Our sprayer's front axle rocks 5° each way about a lengthwise pin, so that all wheels stay on the ground. Two identical supports, one on the front and one on the back of the axle beam, hold the pin's bushes. Please design the support.

Take the pin's axis as datum. The beam is a 127 mm square tube with 25 mm corner radii; its top lies 53.6 mm below the axis. The support stands against its upright face. The bush presses into a 55 mm bore, can be cut to your thickness, and has a 75 mm flange that lies on the outer face. Frame rails stand 230 mm to each side.

At peak drive torque the pin presses one support down with 91 kN and lifts the other with 53 kN. Mud and water reach the joint, so it must take grease from above. The beam can't be bored after welding. Yearly need: 100.

With 91 kN on a 55 mm bore, thickness comes first. S355 plate of 31.75 mm brings the pressure in the bore to 91,000 / (55 x 31.75) = 52 MPa.

Round the bore I leave an eye of 60 mm radius. That backs the whole 75 mm flange, and leaves 32.5 mm of metal each side; the 53 kN lift pulls on 2,064 mm², or 26 MPa. From the eye the sides run out on tangents to a foot 190 mm wide, which spreads the load along the beam. The foot ends 142 mm below the axis, still on the flat of the beam's face, so it can be welded underneath.

The plate is plasma cut with the hole 5 mm small, then bored to size. As the beam can't be bored later, the pair is welded on a setting bar that keeps both bores in line. An M6 thread in the crown takes a grease nipple, and a 5 mm hole leads down to the bush.

The model, in build123d:

```python
"""Pivot cheek."""

import math
from build123d import *

BLOCK = 31.75
RAIL_LOW = 480
RAIL_H = 203.2
RAIL_TOP = RAIL_LOW + RAIL_H
BEAM = 127
BEAM_TOP = RAIL_TOP - BLOCK
BEAM_Z = BEAM_TOP - BEAM / 2
BUSH_D = 55
PIVOT_Z = 705
GREASE_WAY = (10, 28)
CHEEK_R = 60
CUT = Mode.SUBTRACT


def polar(r, degrees):
    return r * math.cos(math.radians(degrees)), r * math.sin(math.radians(degrees))


def eye(centre, r, *points):
    """A lug: anticlockwise through the points, then on tangents round an eye."""
    c = Vector(*centre)
    reach = lambda p, way: math.degrees(math.atan2(p[1] - c.Y, p[0] - c.X) + way * math.acos(r / math.dist(p, centre)))
    a, b = reach(points[-1], 1), reach(points[0], -1)
    arc = [c + Vector(*polar(r, t)) for t in (a, a + (b - a) % 360 / 2, b)]
    return Face(Wire([*Wire.make_polygon([arc[2], *points, arc[0]], close=False).edges(), Edge.make_three_point_arc(*arc)]))


def bar(d, start, end, mode=Mode.ADD):
    """A round bar, or a hole, between two points."""
    way = Vector(*end) - Vector(*start)
    add(Solid.make_cylinder(d / 2, way.length, Plane(start, z_dir=way)), mode=mode)


def bores(d, points, start=-1, end=60, on=Plane.XY):
    """Holes square to a plane, between two heights above it."""
    add([Solid.make_cylinder(d / 2, end - start, on.offset(start).shift_origin(on.from_local_coords((*p, start)))) for p in points], mode=CUT)


low = BEAM_Z - PIVOT_Z - 25
with BuildPart() as cheek:
    extrude(eye((0, 0), CHEEK_R, (-95, low + 70), (-95, low), (95, low), (95, low + 70)), BLOCK)
    bores(BUSH_D, [(0, 0)])
    for d, depth in ((6, GREASE_WAY[0]), (5, CHEEK_R)):  # M6 for the grease nipple
        bar(d, (0, CHEEK_R + 1, BLOCK / 2), (0, CHEEK_R - depth, BLOCK / 2), CUT)

result = cheek.part
```
